Two horizontal bars, 30 × 30 mm with slots, run one above the other with their centres 174 mm apart. Please design the post that stands between them at mid-width. Its front face carries a block that two centring springs push against from left and right. Measured from the midpoint between the bars, the block's two M5 screws sit 23 mm above and 23 mm below. The springs act 61 mm ahead of that front face and leave up to 55 N sideways, reversing at every step of a walking person. The block has to be centred by hand at assembly, and its foot is 16 mm wide and 60 mm high. One machine, one piece.

The gap between the bars' facing sides is 174 − 30 = 144 mm, and that is the length. The piece is sawn from 20 × 20 slotted 6063-T6 profile, square at both ends.

The face is 20 mm wide, so the block's 16 mm foot lies fully on it. The load is light: 55 N acting 71 mm from the post's axis twists it with 3.9 N m, and bends it with about 1 N m if both ends are held.

The front slot takes the block's two M5 screws in sliding nuts, so the block's height is set at assembly and then tightened. The side slots stay free for small corner brackets to the two bars. Those brackets can slide along the bars too, which is how the post itself is centred. Nothing is drilled.

The part in CadQuery (millimetres):

```python
"""Pelvis upright. Z runs up the post from its lower end; the midpoint between the bars is at z = 72."""

import cadquery as cq

SERIES_20 = (20, 6.2, 1.8, 11, 3.4, 6.1, 4.2, 1.5)
CELL = 30
NOTCH_UPS = (33, 60, 87)
BAR_UP = NOTCH_UPS[-1]
UPRIGHT_L = 2 * BAR_UP - CELL

side, slot, lip, chamber, wall, depth, core, radius = SERIES_20
half, floor = side / 2, chamber / 2 - (depth - wall)

right = [(floor, half - depth), (chamber / 2, half - wall), (chamber / 2, half - lip), (slot / 2, half - lip), (slot / 2, half)]
groove = (
    cq.Workplane("XY")
    .polyline(right + [(-x, y) for x, y in right[::-1]])
    .close()
    .extrude(UPRIGHT_L)
)

result = (
    cq.Workplane("XY")
    .rect(side, side)
    .extrude(UPRIGHT_L)
    .edges("|Z")
    .fillet(radius)
    .faces(">Z")
    .workplane()
    .hole(core)
)
for turn in (0, 90, 180, 270):
    result = result.cut(groove.rotate((0, 0, 0), (0, 0, 1), turn))
```
